A dancing toy stands on two legs that its motor lifts and swings. This is the right one. The origin is the crank's axis: x outward, y up, z rearward from a fixed sliding pad.

- An eccentric journal, 9.7 mm across, circles the origin at 2.3 mm. It is PA6 and may swell by 0.2 mm.
- A fixed boss, 5 mm across at y −18, steers the leg.
- Flanges over both stand at z 3.15.
- From the eccentric's centre: an arm link pivots 12.7 mm out and 8 mm up on a 2.5 mm steel pin, with its near face at z 7.25. The shoe turns on a 2 mm steel pin, 10 mm out and 59.3 mm down.
- The shell's opening has its inner edge at x 2.6, y −34, and runs from z −0.4 to 8.2. The gap beside the leg stays under 5 mm.
- Loads: 4.4 N dancing; a child's 70 N sideways on the shoe.
- 200,000 a year.

The journal lifts the leg and the boss tilts it, by atan(2.3/18) = 7.3° each way. The leg is moulded in acetal, which slides on the PA6 journal and on the pad without wearing fast.

A plate 2.9 mm thick runs between pad and flanges. Its eye is 10 mm, which leaves 0.3 mm round the journal for swelling. The slot for the boss is 5.12 mm wide and 10.1 mm long, for 4.6 mm of stroke. With the eccentric at its lowest, a 70 N push on the shoe puts 70 × 59.3 / (18 − 2.3) = 264 N on that slot, so it is closed, with a wall of about 3.1 mm. I estimate 50 MPa there, to be tested.

The post is 9.6 mm wide. Swung outward, it leaves 10.1 + 2.0 − 4.8 − 2.6 = 4.7 mm beside it. It is cored from the front to 2.2 mm walls, solid round the ankle pin, and a gusset ties it to the plate. Both pins are pressed into holes 0.06 mm undersize.

CAD program (FreeCAD, mm):

```python
"""Right leg."""

import math
import FreeCAD as App
import Part
from FreeCAD import Vector

WALL = 2.2
DRAFT = 0.7
LEG_FILLET = 1.1
WHEEL_TEETH = 32
COARSE = 0.8
CRANK_X, CRANK_Y, THROW = COARSE * WHEEL_TEETH / 2, 72, 2.3
RUN = 0.12
PRESS = 0.06
GUIDE_Y, GUIDE_D, GUIDE_WALL = 54, 5, 3.2  # low, so that the leg sweeps only 2 each way in the shell's opening, 16 further down
LEG_X, LEG_WIDE, LEG_PLATE, LEG_DEEP, LEG_FACE = 22.8, 9.6, 2.9, 7.6, 1.5
ECCENTRIC_D = 10
LINK_X = 25.5
LINK_LOW = 80
LINK_BACK = 5.65
LINK_THICK = 2.2
LINK_PIN_D = 2.5
LINK_PIN_LONG = 8
ANKLE_HIGH = 12
ANKLE_PIN_D = 2
FLUTE_X, FLUTE_WIDE, FLUTE_DEEP = 2.9, 1, 0.4
CRANK_TURN = 2.5
Z = Vector(0, 0, 1)


def sin(degrees):
    return math.sin(math.radians(degrees))


def cos(degrees):
    return math.cos(math.radians(degrees))


def tan(degrees):
    return math.tan(math.radians(degrees))


def capped(shape, r):
    """A block, post or slot with its upper end and its upright corners rounded."""
    foot = shape.BoundBox.ZMin
    return shape.makeFillet(r, [edge for edge in shape.Edges if edge.CenterOfMass.z > foot + 0.1])


def inset(points, by):
    """An anticlockwise polygon with each edge moved inward."""
    points, moved = [Vector(p[0], p[1], 0) for p in points], []
    for k, here in enumerate(points):
        after = points[(k + 1) % len(points)]
        a, b = (here - points[k - 1]).normalize(), (after - here).normalize()
        corner = here + (b - a) * (by / a.cross(b).z)
        moved.append((corner.x, corner.y))
    return moved


def polygon(points, z):
    """A closed wire at z."""
    return Part.makePolygon([Vector(x, y, z) for x, y in points + points[:1]])


def prism(points, z0, z1, draft=DRAFT):
    """A polygon at z0, drawn to z1; it narrows by the draft on the way."""
    ends = [polygon(points, z0), polygon(inset(points, abs(z1 - z0) * tan(draft)), z1)]
    return Part.makeLoft(ends, True, True)


def rounded(x0, x1, y0, y1, z, r):
    """A rectangular wire at z with corners of radius r."""
    centres = [(x1 - r, y1 - r), (x0 + r, y1 - r), (x0 + r, y0 + r), (x1 - r, y0 + r)]
    arcs = [Part.makeCircle(r, Vector(x, y, z), Z, 90 * k, 90 * k + 90) for k, (x, y) in enumerate(centres)]
    edges = []
    for k, arc in enumerate(arcs):
        after = arcs[(k + 1) % 4]
        edges += [arc, Part.makeLine(arc.Vertexes[-1].Point, after.Vertexes[0].Point)]
    return Part.Wire(edges)


def block(x0, x1, y0, y1, z0, z1, draft=DRAFT, r=0):
    """A rectangle at z0 with corners of radius r, drawn to z1; it narrows by the draft on the way."""
    if not r:
        return prism([(x0, y0), (x1, y0), (x1, y1), (x0, y1)], z0, z1, draft)
    less = abs(z1 - z0) * tan(draft)
    ends = [rounded(x0, x1, y0, y1, z0, r), rounded(x0 + less, x1 - less, y0 + less, y1 - less, z1, r - less)]
    return Part.makeLoft(ends, True, True)


def post(x, y, d, z0, z1, draft=DRAFT):
    """A circle at z0, drawn up to z1; it narrows by the draft on the way."""
    base, high = Vector(x, y, z0), z1 - z0
    if draft:
        return Part.makeCone(d / 2, d / 2 - high * tan(draft), high, base)
    return Part.makeCylinder(d / 2, high, base)


def slot(x, y, long, wide, z0, z1):
    """A round-ended slot along y, long overall."""
    r = wide / 2
    low, high = y - long / 2 + r, y + long / 2 - r
    a, b = Vector(x + r, low, z0), Vector(x + r, high, z0)
    c, d = Vector(x - r, high, z0), Vector(x - r, low, z0)
    outline = Part.Wire([
        Part.LineSegment(a, b).toShape(),
        Part.Arc(b, Vector(x, high + r, z0), c).toShape(),
        Part.LineSegment(c, d).toShape(),
        Part.Arc(d, Vector(x, low - r, z0), a).toShape(),
    ])
    return Part.Face(outline).extrude(Vector(0, 0, z1 - z0))


def bore(d, mouth, end, at=(0, 0), lead_in=0.25):
    """A hole down along z, with a lead-in at its mouth."""
    hole = Part.makeCylinder(d / 2, mouth - end, Vector(*at, end))
    return hole.fuse(Part.makeCone(d / 2, d / 2 + lead_in, lead_in, Vector(*at, mouth - lead_in)))


def leg_pose(side, crank=CRANK_TURN):
    """The centre of a leg's eccentric, and how far the leg is turned, seen from behind."""
    centre = Vector(side * CRANK_X + THROW * cos(crank), CRANK_Y + side * THROW * sin(crank), 0)
    return centre, math.degrees(math.atan2(side * CRANK_X - centre.x, centre.y - GUIDE_Y))


def on_leg(side, x, y, crank=CRANK_TURN):
    centre, swing = leg_pose(side, crank)
    return centre + App.Rotation(Z, swing).multVec(Vector(side * x, y, 0))


POST_X, LINK_AT = LEG_X - CRANK_X, (LINK_X - CRANK_X, LINK_LOW - CRANK_Y)
LEG_LONG = (on_leg(1, POST_X, 0).y - ANKLE_HIGH) / cos(leg_pose(1)[1])  # the right sole stands on the floor


def make_right_leg():
    """The origin is the centre of its eccentric, and z = 0 lies 1.6 behind the pad. Only the post shows."""
    guide, w, knee, lobe = GUIDE_Y - CRANK_Y, LEG_WIDE / 2, -19, GUIDE_D / 2 + GUIDE_WALL
    foot, back = guide - THROW - lobe, LEG_DEEP - LEG_FACE
    front = LEG_PLATE - LEG_FACE

    gusset = prism([(POST_X - w + 0.9, knee - 1), (POST_X + w - 0.9, knee - 1), (POST_X - w + 2.2, -6.6), (POST_X - w - 1.6, -7.6)], 0, LEG_DEEP, 1)
    above = Part.makeBox(20, 40, 20, Vector(0, -27, front - 0.4))
    gusset = gusset.cut(above.rotated(Vector(0, -7, front - 0.4), Vector(1, 0, 0), -12))

    outline = polygon([(0, foot), (POST_X - w + 1, foot), (POST_X - w + 1, knee - 1), (POST_X + w - 0.3, knee - 1), (POST_X + w - 0.3, knee + 2), (9, -2), (LINK_AT[0] + 2, LINK_AT[1] - 2.6),
                       (LINK_AT[0], LINK_AT[1] + 3.2), (0, 7), (-lobe, 0), (-lobe, guide - THROW)], -LEG_FACE)
    link_end = Vector(*LINK_AT, -LEG_FACE)
    leg = Part.Face(outline).extrude(Vector(0, 0, LEG_PLATE)).multiFuse([
        Part.makeCylinder(ECCENTRIC_D / 2 + 2.6, LEG_PLATE, Vector(0, 0, -LEG_FACE)),
        Part.makeCylinder(3.4, LEG_PLATE, link_end).rotated(link_end, Z, 180),  # its seam lies inside the plate
        Part.makeCylinder(lobe, LEG_PLATE, Vector(0, guide - THROW, -LEG_FACE)),
    ]).removeSplitter()
    leg = leg.cut([
        Part.makeCylinder(ECCENTRIC_D / 2, LEG_PLATE, Vector(0, 0, -LEG_FACE)),
        # the closed slot that runs on the guide: 70 N on the shoe gives 50 MPa in its wall
        slot(0, guide, 2 * THROW + 0.4 + GUIDE_D + RUN, GUIDE_D + RUN, -LEG_FACE, front),
    ])

    leg = leg.fuse(block(POST_X - w, POST_X + w, -LEG_LONG - w + 0.5, knee, -LEG_FACE, back, 0.55, 2.2)).removeSplitter()
    corner = Part.Vertex(Vector(POST_X - w, foot, 0))
    leg = leg.makeFillet(LEG_FILLET, [min(leg.Edges, key=lambda edge: edge.distToShape(corner)[0])])  # where the post leaves the plate
    leg = leg.cut(capped(block(POST_X - w + WALL, POST_X + w - WALL, -LEG_LONG + 3.6, knee - WALL, -LEG_FACE, back - WALL, 1), LEG_FILLET))
    leg = leg.cut([slot(POST_X + way * FLUTE_X, (knee - LEG_LONG) / 2, LEG_LONG + knee - 8, FLUTE_WIDE, back - FLUTE_DEEP, back + 1) for way in (1, -1)])
    leg = leg.fuse([gusset, post(*LINK_AT, 6, 0, LINK_BACK - 0.15)]).removeSplitter()
    leg = leg.cut([post(*LINK_AT, 3.2, -LEG_FACE, LINK_BACK + LINK_THICK - LINK_PIN_LONG + 1.6, 1), post(POST_X, -LEG_LONG, 2.8, -LEG_FACE, -0.5, 20)])
    leg = leg.cut([bore(LINK_PIN_D - PRESS, LINK_BACK - 0.15, -3, LINK_AT), post(POST_X, -LEG_LONG, ANKLE_PIN_D - PRESS, -3, 9, 0)])
    return leg.removeSplitter()


result = make_right_leg()
Part.show(result)
```
